- The face to which a robot's tools are bolted. Datum: the tool face; angles about its axis.
- Tool side, to ISO 9409-1-40-4-M6: 50 mm pilot, 25 mm recess; on a 40 mm circle, four M6 at 45° and every 90°, and a 6 mm pin at 90°.
- Robot side: a reducer's output, 67 mm across, 21 mm behind the datum. It has a 30 mm centring bore, 3.5 mm deep, with an O-ring at the bottom. On a 59 mm circle are six M4 threads, 11 mm deep, at 30° and every 60°, and a 4 mm pin hole at 0°.
- The reducer's grease must not get out through this part.
- Loads: 33 N m of twist at peak and 25 N m of tilt.
- Tools are changed often; coolant and spatter are possible.
- 400 a year.

Tools come and go on this face, so threads and pilots must not wear. That rules out aluminium. I turn it from C45 bar and leave it bare, so it needs a film of oil against rust.

The body is a disc 70 mm across and 16 thick. The 50 mm pilot stands 5 mm out in front. A 3 mm spigot behind centres it in the reducer and closes the O-ring.

Six M4 screws sit in 5 mm counterbores, so their heads lie below the seat round the pilot. With 4 kN in each, friction carries 6 × 4,000 × 0.15 × 0.0295 = 106 N m against 33, and the 4 mm pin only sets the angle.

The M6 threads are 11 mm deep and blind. Even past the drill's point about 5 mm of steel remains, so grease has no way through. The centre recess stops after 6 mm for the same reason.

The part in build123d (millimetres):

```python
"""Tool flange. z runs along its axis toward the tool, and the tool face is at z = 162."""

import math
from typing import NamedTuple
from build123d import *

PITCH = {3: 0.5, 4: 0.7, 5: 0.8, 6: 1, 8: 1.25, 10: 1.5, 12: 1.75, 16: 2}
TAP_DRILL = {3: 2.5, 4: 3.3, 5: 4.2, 6: 5, 8: 6.8, 10: 8.5, 12: 10.2, 16: 14}
CLEARANCE = {3: 3.4, 4: 4.5, 5: 5.5, 6: 6.6, 8: 9, 10: 11, 12: 13.5, 16: 18}
POINT = 0.3  # a drill's point, in diameters
LEAD_IN = 0.5
PLAY = 0.02  # on the radius of a pilot
TIGHT = 0.02  # a pressed dowel's hole is reamed so much under
SLIP = 0.03  # and the hole that slides over it so much over
FLANGE_FROM = 141
FLANGE_FACE = 162


def polar(r, angle, centre=(0, 0)):
    return (centre[0] + r * math.cos(math.radians(angle)), centre[1] + r * math.sin(math.radians(angle)))


def ring(r, count, start=0, centre=(0, 0)):
    return [polar(r, start + 360 * k / count, centre) for k in range(count)]


def level(z):
    return Plane.XY.offset(z)


def shifted(plane, x, y=0, z=0):
    return Plane(plane.from_local_coords((x, y, z)), x_dir=plane.x_dir, z_dir=plane.z_dir)


def turned(profile, plane=Plane.XY):
    """The solid of revolution of (r, z) points about the plane's normal."""
    return plane * Solid.revolve(Face(Wire.make_polygon([(r, 0, z) for r, z in profile])), 360, Axis.Z)


def steps(*rows):
    """The (r, z) line of a stepped shaft or bore from rows of (r, from, to)."""
    return [(r, z) for r, start, end in rows for z in (start, end)]


class Holes(NamedTuple):
    plane: Plane
    at: list
    d: float
    depth: float
    kind: str = "drill"  # or "tap", "ream"
    through: bool = True
    sunk: tuple = None  # a counterbore's diameter and depth
    fine: float = None  # the pitch of a fine thread

    @property
    def pitch(self):
        return self.fine or PITCH[self.d]

    @property
    def drill(self):
        return (self.d - self.fine if self.fine else TAP_DRILL[self.d]) if self.kind == "tap" else round(round(self.d, 1) - (0.2 if self.d < 13 else 0.25), 2) if self.kind == "ream" else self.d

    @property
    def drilled(self):
        """How deep the drill's full diameter goes."""
        return self.depth + (0 if self.through or self.kind == "drill" else 3 * self.pitch if self.kind == "tap" else 1)

    def solids(self):
        top = [(0, 4), (self.sunk[0] / 2, 4), (self.sunk[0] / 2, -self.sunk[1]), (self.d / 2, -self.sunk[1])] if self.sunk else [(0, 0.2), (self.d / 2, 0.2)]
        below = [(self.drill / 2, -self.depth), (self.drill / 2, -self.drilled)] if self.drilled > self.depth else []
        end = [(self.d / 2, -self.depth - 1), (0, -self.depth - 1)] if self.through else [(self.d / 2, -self.depth), *below, (0, -self.drilled - POINT * self.drill)]
        return [turned(top + end, shifted(self.plane, *p)) for p in self.at]

    def seats(self, lift=0):
        """Where the heads of screws lie, lift above the face."""
        return [shifted(self.plane, *p, lift - (self.sunk[1] if self.sunk else 0)).location for p in self.at]

    def threads(self):
        return [{"male": False, "d": self.d, "pitch": self.pitch, "from": list(self.plane.from_local_coords((*p, 0))), "to": list(self.plane.from_local_coords((*p, -self.depth)))} for p in self.at]


def tapped(plane, at, d, depth, through=False, sunk=None, fine=None):
    return Holes(plane, at, d, depth, "tap", through, sunk, fine)


def cleared(plane, at, screw, depth, sunk=None):
    return Holes(plane, at, CLEARANCE[screw], depth, sunk=sunk)


def dowelled(plane, at, d, depth, through=False, pressed=True):
    return Holes(plane, at, d - TIGHT if pressed else d + SLIP, depth, "ream", through)


def machine(*features):
    """Cuts the features from the part that is being built."""
    for feature in features:
        add(feature.solids(), mode=Mode.SUBTRACT)


class Turning(NamedTuple):
    """A turned piece: its outside and its bore as (r, z) lines that rise in z; edges are broken."""
    outside: list
    inside: list = ()
    edge: float = LEAD_IN

    def lines(self):
        """Both lines, with their chamfers."""
        inside = self.inside or [(0, self.outside[0][1]), (0, self.outside[-1][1])]
        loop, out = [*self.outside, *inside[::-1]], ([], [])
        for k, (a, p, b) in enumerate(zip(loop[-1:] + loop[:-1], loop, loop[1:] + loop[:1])):
            come, go = Vector(p) - Vector(a), Vector(b) - Vector(p)
            sharp = p[0] > 0 and come.normalized().cross(go.normalized()).Z > 0.99 and min(come.length, go.length) > 2 * self.edge
            out[k >= len(self.outside)].extend([tuple(Vector(p) - come.normalized() * self.edge)[:2], tuple(Vector(p) + go.normalized() * self.edge)[:2]] if sharp else [p])
        return out[0], out[1][::-1]

    def solid(self):
        outside, inside = self.lines()
        return turned([*outside, *inside[::-1]])


TOOL_FLANGE = Turning(steps((15 - PLAY, FLANGE_FROM - 3, FLANGE_FROM), (35, FLANGE_FROM, FLANGE_FACE - 5), (25 - PLAY, FLANGE_FACE - 5, FLANGE_FACE)), steps((0, FLANGE_FROM - 3, FLANGE_FACE - 6), (12.5, FLANGE_FACE - 6, FLANGE_FACE)))
FLANGE_HOLES = cleared(level(FLANGE_FACE - 5), ring(29.5, 6, 30), 4, FLANGE_FACE - 5 - FLANGE_FROM, (7.5, 5))
FLANGE_THREADS = tapped(level(FLANGE_FACE), ring(20, 4, 45), 6, 11)
FLANGE_DOWEL = dowelled(level(FLANGE_FACE), [(0, 20)], 6, 7)
OUTPUT_DOWEL = dowelled(FLANGE_HOLES.plane, [(29.5, 0)], 4, FLANGE_HOLES.depth, True)

with BuildPart() as flange:
    add(TOOL_FLANGE.solid())
    machine(FLANGE_HOLES, FLANGE_THREADS, FLANGE_DOWEL, OUTPUT_DOWEL)

result = flange.part
```
